This is the worktop of a laser marking station, 60 a year, measured in mm from the middle of its front edge. It lies on a frame 880 wide and 1,045 deep. The frame's 40 mm slotted members run along both sides, across at y 20, 640, 895 and 1,025, and down the middle from y 40 to 620; the front corner posts have M8 threads at x ±420, y 20. On top stand two conveyor supports centred at x ±289, y 570, each held at ±75 by ±185. A lift column is held by M8 screws at x -43 and 32, y 843 and 947. A panel post stands at x 343, y 935 on a 66 mm circle, with a cable inside. Desk cables need a 60 mm opening near x -200, y 820. Two spare M6 threads are wanted at x 351 and 382, y 318. Anyone may put 250 N anywhere; keyboards slide on it.

The top must be flat, take threads wherever something stands, and not load the overhanging rear. I choose one 8 mm plate of 6061-T6, which weighs 20 kg; steel of that thickness would weigh nearly three times as much.

The thickness comes from the threads. The column's M8 threads are one diameter deep, and the M6 threads of the supports and post a third more than theirs. It is also stiff: in the largest bay, 380 by 580 mm, 250 N at the middle bends it 0.015 x 250 x 380² / 3.3 million = 0.16 mm.

The plate is laser-cut, then drilled, tapped and countersunk. Every screw into the frame is sunk, so the surface stays smooth. Those in the slots can go where nothing else stands. A 25 mm hole lets the panel's cable into its post, and an M4 thread takes an earth wire under the left support. Powder coating resists wear from keyboards; the threads are masked, and so is a 12 mm circle round the M4 thread on the underside, because the earth wire's lug must sit on bare metal.

The part in FreeCAD (millimetres):

```python
"""Table."""

import math
import FreeCAD as App
import Part
from FreeCAD import Vector

SIDES = (-1, 1)
CLEAR = {3: 3.4, 4: 4.5, 5: 5.5, 6: 6.6, 8: 9}
SUNK_HEAD = 2.24  # ISO 10642 head, in diameters
PROFILE = 40
WIDTH = 880
TABLE_DEPTH = 1045
TABLE_T = 8
HALF = PROFILE / 2
POST_X = WIDTH / 2 - HALF
FRONT_Y = HALF
TABLE_EARTH = (-289, 520)  # under the left pedestal
TRACK_Y = 570
PEDESTAL_X = 289
PEDESTAL_SCREWS = (75, 185)
SCREW_X = 2
SCREW_Y = 895
FOOT_SCREWS = ((-45, 30), (-52, 52))
POST_AT = (343, 935)
POST_BORE = 25
POST_FOOT_CIRCLE = 66
TABLE_GROMMET, TABLE_GROMMET_D, SPARE_HOLES = (-200, 820), 60, [(351, 318), (382, 318)]


def grid(xs, ys):
    return [(x, y) for x in xs for y in ys]


def both(size):
    return (-size, size)


def ring(diameter, count, start, centre=(0, 0)):
    """Points on a bolt circle."""
    angles = [math.radians(start + 360 * k / count) for k in range(count)]
    return [(centre[0] + diameter / 2 * math.cos(a), centre[1] + diameter / 2 * math.sin(a)) for a in angles]


TABLE_SLOTS = grid(both(POST_X), (330, 760, 985)) + grid(both(120), (FRONT_Y, SCREW_Y))
PEDESTAL_HOLES = grid(both(PEDESTAL_SCREWS[0]), both(PEDESTAL_SCREWS[1]))
FOOT_HOLES = grid(*FOOT_SCREWS)


def bore(shape, d, depth, points):
    """Holes that start at the points, on the top face."""
    return shape.cut([Part.makeCylinder(d / 2, depth, Vector(x, y, -depth)) for x, y in points])


def cone(shape, d, inner, points):
    depth = (d - inner) / 2
    return shape.cut([Part.makeCone(inner / 2, d / 2, depth, Vector(x, y, -depth)) for x, y in points])


def countersunk(shape, m, depth, points):
    shape = bore(shape, CLEAR[m], depth, points)
    return cone(shape, SUNK_HEAD * m, CLEAR[m], points)


def slab(w, h, r, z, centre=(0, 0)):
    """A plate with round corners between two heights."""
    box = Part.makeBox(w, h, z[1] - z[0], Vector(centre[0] - w / 2, centre[1] - h / 2, z[0]))
    corners = [e for e in box.Edges if e.BoundBox.XLength < 0.01 and e.BoundBox.YLength < 0.01]
    return box.makeFillet(r, corners)


table = slab(WIDTH, TABLE_DEPTH, 2.5, (-TABLE_T, 0), (0, TABLE_DEPTH / 2))
table = countersunk(table, 8, TABLE_T, grid(both(POST_X), [FRONT_Y]))
table = countersunk(table, 6, TABLE_T, TABLE_SLOTS)
table = bore(table, 6, TABLE_T, [(s * PEDESTAL_X + x, TRACK_Y + y) for s in SIDES for x, y in PEDESTAL_HOLES])
table = bore(table, 6, TABLE_T, ring(POST_FOOT_CIRCLE, 3, 90, centre=POST_AT) + SPARE_HOLES)
table = bore(table, 8, TABLE_T, [(SCREW_X + x, SCREW_Y + y) for x, y in FOOT_HOLES])
table = bore(table, TABLE_GROMMET_D, TABLE_T, [TABLE_GROMMET])
table = bore(table, POST_BORE, TABLE_T, [POST_AT])
table = bore(table, 4, TABLE_T, [TABLE_EARTH])

result = table
Part.show(result)
```
